An orchard sprayer's fan blows through a round duct of thin sheet, which has to be fixed to a flat bulkhead. Design what joins the two, so that it can be unbolted to reach the fan.

All sizes are from the fan's axis. The duct is 570 mm outside, in 0.8 mm steel, and its end meets the bulkhead squarely. The bulkhead is 1.2 mm steel with an opening of the duct's bore, and eight 6.6 mm holes evenly spaced on a 300 mm radius, one of them at the top. Other bolts stand on a 365 mm radius, and the foot of a brace reaches in to 349; keep inside 345.

The case behind weighs about 18 kg, centred 240 mm from the bulkhead. Two stays and a brace help, but assume they are loose. Allow three times its weight for jolts, or 130 N m.

Air must not leak much, and the fan shakes everything. 300 a year.

Thin duct can't hold bolts, so it gets a flat flange: a plain ring, laser-cut from 2 mm S235 and welded round the duct's end.

The bore is 570.3 mm, which slips over the duct and leaves a gap small enough to weld 0.8 mm sheet. The outside is 628 mm. That puts 14 mm of metal beyond the bolt centres and stays well inside the 345 mm limit.

The bolts are M6 in eight 6.6 mm holes. Their centres are 15 mm from the duct, so a socket fits beside the weld.

With stays and brace loose, the worst bolt takes 4 × 130 / (8 × 0.6) = 108 N. Over the 15 mm to the duct, and about 60 mm of ring, that bends the plate with 40 MPa.

The ring is thicker than both sheets that it joins. It keeps the duct's end round and presses the bulkhead flat at each bolt. Between bolts, 236 mm apart, the bulkhead may stand off a little. Even 0.5 mm all round would open only 9 cm², or 0.35% of the duct's 2540 cm², so the joint needs no gasket.

The model, in OpenSCAD:

```openscad
// Duct ring.

$fn = 360;

CLEAR_6 = 6.6;  // ISO 273 clearance hole
SHEET = 2;
DUCT_R = 285;
RING_R = 314;
RING_BOLT_R = 300;
RING_BOLTS = 8;

module ring(outer, inner) {
    difference() {
        circle(d = outer);
        circle(d = inner);
    }
}

// A point at that angle from the top of the fan
function clock(radius, angle) = radius * [sin(angle), cos(angle)];

RING_HOLES = [for (k = [0 : RING_BOLTS - 1]) clock(RING_BOLT_R, 360 * k / RING_BOLTS)];

module flange() {
    rotate([90, 0, 0])
        linear_extrude(SHEET)
            difference() {
                ring(2 * RING_R, 2 * DUCT_R + 0.3);
                for (point = RING_HOLES)
                    translate(point) circle(d = CLEAR_6);
            }
}

flange();
```
